Five air vanes in the outlet of an air conditioner must turn together when a user moves one of them. They pivot on a straight line at 56 mm pitch. Each has a 4 mm pin, 14 mm behind its pivot, with 2.7 mm between a collar below and a cross lug above. The lug is 1.6 x 6.5 mm, long in the direction of the vane. The outlet's roof ends in a straight edge 8 mm behind the pivots, and the part may use it as a stop. The vanes should swing at least 25 degrees each way and must not come loose within that range. The only load is the friction of the pivots, a few newtons, in cold, damp air. There are two of these parts in a unit, 400,000 a year.

This is a flat bar, 238 x 8 x 2.5 mm, injection moulded in PP and gated in the middle of one side. Its thickness leaves 0.2 mm of play between collar and lug, and its five 4.2 mm holes leave 0.1 mm round the pins.

The bar's width sets the swing. Its front edge meets the roof's edge when the pins are 8 + 4 = 12 mm behind the pivots, and arccos(12 / 14) = 31 degrees.

Each hole has a keyway of 2.0 x 6.9 mm for the lug, turned by 60 degrees. A vane goes in at that angle and is then turned straight; the stops keep it from ever turning back so far. The angle also suits the bar's strength. Set across the bar, the keyway would leave 0.55 mm at each edge; turned, it leaves 1.4 mm.

The part in CadQuery (millimetres):

```python
"""Link bar."""

import cadquery as cq

WALL = 2.5
PIVOT_D = 4
VANE_PITCH = 56
VANES = 5
LINK_W = 8
VANE_LUG = (1.6, 6.5)
LUG_TURN = 60

profile = (
    cq.Sketch()
    .slot((VANES - 1) * VANE_PITCH + 6, LINK_W)
    .rarray(VANE_PITCH, 1, VANES, 1)
    .circle(PIVOT_D / 2 + 0.1, mode="s")
    .rect(VANE_LUG[0] + 0.4, VANE_LUG[1] + 0.4, LUG_TURN, mode="s")
    .reset()
)

link = cq.Workplane("XY").placeSketch(profile).extrude(WALL)

result = link
```
